- Holds a radio box beside the post of a camera stand. It lifts off by hand for transport.
- Heights from the box's underside; distances from the post's axis.
- Post: upright tube, 32 mm outside, 2 mm wall, open top at 78 mm.
- Box: flat side wall 35 mm from the axis, from 0 to 104 mm. Above that the box swells 3 mm toward the post.
- Four M4 threaded inserts in that wall, 11 mm either side of centre, at heights 13 and 96.
- The stand's M6 × 12 thumb screw, 24 mm head, is to lock it at height 50.
- The box weighs about 0.5 kg, centred 83 mm from the axis.
- Rain should not run into the post.
- Quantity: 130 a year.

The load is small, 0.5 kg × 9.81 × 83 mm = 0.4 N·m, so the shape follows handling and weather. PA12 powder printing gives socket, arm and flange in one piece without tooling.

The socket is 32.5 mm in bore and takes 58 mm of post. Over that length the box's moment presses with only about 7 N. Its closed top, 7 mm thick, rests on the post and keeps rain out.

An M6 thread in nylon would wear with daily use. A slot inside the bore holds a bought steel nut, 12 × 20 × 5 mm, and the thumb screw runs through it onto the post. Glue keeps the nut in its slot when the bracket is off the post.

A 30 mm wide arm leads to a flange 36 mm wide and 6 thick, with four 4.5 mm holes. The flange ends at 103 mm, just under the box's swelling. An 8 mm gusset ties its upper end to the arm, which stops 20 mm lower.

The model, in CadQuery:

```python
"""Relay bracket. A socket for the post, an arm with a gusset, and a flange for the case; z = 0 is the case's underside."""

import cadquery as cq

CLEAR = {2: 2.4, 2.5: 2.9, 3: 3.4, 4: 4.5, 5: 5.5, 6: 6.6}

SLIDE_PLAY = 0.5
CLAMP_PLAY = 0.3
POST_D = 32
POST_TOP = 1488
RELAY_X = 83
RELAY_Z = 1410
RELAY_W = 96
RELAY_STEP = 104
BRACKET_BOLTS = [(y, z) for y in (-11, 11) for z in (13, 96)]
BRACKET_R, BRACKET_Z, BRACKET_TOP, BRACKET_FLANGE, BRACKET_W, BRACKET_LOCK_Z = 25, 1430, 1495, 6, 36, 1460
POST_NUT = (12, 20, 5)
POST_NUT_SEAT = cq.Plane(origin=(0, -POST_D / 2 - 5.5, BRACKET_LOCK_Z - RELAY_Z), xDir=(1, 0, 0), normal=(0, 1, 0))

face, (low, high) = RELAY_X - RELAY_W / 2, (BRACKET_Z - RELAY_Z, BRACKET_TOP - RELAY_Z)

socket = cq.Workplane("XY", origin=(0, 0, low)).circle(BRACKET_R).extrude(high - low).faces("<Z or >Z").edges().chamfer(2)

arm = cq.Workplane("XY", origin=(0, 0, low + 2)).box(face - 1, BRACKET_W - 6, high - low - 4, centered=(False, True, False))

flange = (
    cq.Workplane("XY", origin=(face - BRACKET_FLANGE, 0, 4))
    .box(BRACKET_FLANGE, BRACKET_W, RELAY_STEP - 5, centered=(False, True, False))
    .edges("|X")
    .fillet(4)
)

gusset = (
    cq.Workplane("XZ")
    .polyline([(6, high - 3), (face - 1, high - 3), (face - 1, RELAY_STEP - 2), (face - BRACKET_FLANGE, RELAY_STEP - 2)])
    .close()
    .extrude(4, both=True)
)

bore_r, sink_r, bore_top = (POST_D + SLIDE_PLAY) / 2, (POST_D + 2) / 2, POST_TOP - RELAY_Z
post_bore = (
    cq.Workplane("XZ")
    .polyline([(0, low), (sink_r, low), (bore_r, low + sink_r - bore_r), (bore_r, bore_top), (0, bore_top)])
    .close()
    .revolve(360, (0, 0), (0, 1))
)

lock_hole = cq.Workplane("XZ", origin=(0, -BRACKET_R, BRACKET_LOCK_Z - RELAY_Z)).circle(CLEAR[6] / 2).extrude(-10)

nut_slot = cq.Workplane(POST_NUT_SEAT).rect(POST_NUT[0] + CLAMP_PLAY, POST_NUT[1] + CLAMP_PLAY).extrude(POST_D / 2)

bolt_holes = cq.Workplane("YZ", origin=(face, 0, 0)).pushPoints(BRACKET_BOLTS).circle(CLEAR[4] / 2).extrude(-BRACKET_FLANGE)

bracket = (
    socket.union(arm)
    .union(flange)
    .union(gusset)
    .cut(post_bore)
    .cut(lock_hole)
    .cut(nut_slot)
    .cut(bolt_holes)
)

result = bracket
```
